This screw locks the height setting of a press that cuts leather. A two-piece clamp of mild steel sits round the handwheel's hub. The screw draws its free side shut, and half a turn frees it.

Measure from the clamp's outer face:
- The cap is 16 mm thick, with a 13 mm hole in a 22 mm spot face.
- After a 2 mm gap, the clamp's body has an M12 thread, 17 mm deep.
- The handwheel's rim reaches 121 mm out from that face and passes 36 mm above the screw's axis.
- A crossbar, 10 mm thick and 100 mm long, goes through the screw's outer end. It must turn full circle outside the rim.

The operator tightens the screw by hand with about 5 N m, several times a day, in a dry, dusty room. We build 200 presses a year, with one screw each.

The screw has to pull the clamp shut and carry its crossbar out past the handwheel. At 5 N m it pulls about 5 / (0.2 x 0.012) = 2.1 kN, which is only 25 MPa in an M12 thread. Wear matters more, because the thread is turned at every change of die. So I turn it from 42CrMo4 that is bought quenched and tempered.

The M12 end is 31 mm long. Cap and gap take 18, so 13 enter the body, and 4 mm of its thread remain for tightening. A 20 mm collar fits the spot face and covers the rim of the 13 mm hole by 3.5 mm all round.

The cross hole lies 130 mm from the collar's seat. The near side of the bar is then at 125 mm, 4 mm outside the rim. The shank is 14 mm thick, but the eye is 16, which leaves 3 mm of steel on each side of the 10 mm hole instead of 2.

CAD program (build123d, mm):

```python
"""T-screw."""

from collections import namedtuple
from build123d import *

Chamfer = namedtuple("Chamfer", "leg")
BROKEN, BEVEL, NOSE, LEAD = map(Chamfer, (0.5, 1, 1.5, 2))  # edges of cut pieces
THREAD_RELIEF = {8: (2.5, 1), 12: (3, 1.3), 14: (4, 1.5), 16: (4, 1.5), 44: (14, 4.2), 84: (4, 1.5)}  # its width, and its depth, which is also that of the thread's chamfer
CLAMP_M = 12
T_SCREW_L = 130
T_THREAD_L = 31
T_BAR_D = 10
T_COLLAR_D, T_COLLAR_H, T_SHANK_D, T_EYE_D, T_EYE_L = 20, 6, 14, 16, 18


def outline(corners):
    """A face through the corners, rounded or chamfered where a corner says so."""
    with BuildSketch() as face:
        Polygon(*[c[:2] for c in corners], align=None)
        for u, v, edge in (c for c in corners if len(c) == 3):
            corner = face.vertices().sort_by_distance((u, v, 0))[0]
            if isinstance(edge, Chamfer):
                chamfer(corner, edge.leg)
            else:
                fillet(corner, edge)
    return face.sketch


def turned(corners, axis=Axis.Z):
    """A revolved outline of (radius, place along Z or Y)."""
    with BuildPart() as part:
        with BuildSketch(Plane.XZ if axis == Axis.Z else Plane.XY):
            add(outline(corners))
        revolve(axis=axis)
    return part.part


thread, collar, shank, eye = CLAMP_M / 2, T_COLLAR_D / 2, T_SHANK_D / 2, T_EYE_D / 2
neck, end = T_SCREW_L - T_EYE_L / 2, T_SCREW_L + T_EYE_L / 2
with BuildPart() as screw:
    add(turned([(0, -T_THREAD_L), (thread, -T_THREAD_L, Chamfer(THREAD_RELIEF[CLAMP_M][1])), (thread, 0),  # M12
                (collar, 0), (collar, T_COLLAR_H), (shank, T_COLLAR_H + collar - shank), (shank, neck - LEAD.leg), (eye, neck), (eye, end, BEVEL), (0, end)]))
    with Locations(Plane.YZ), Locations((0, T_SCREW_L)):
        Hole(T_BAR_D / 2)

result = screw.part
```
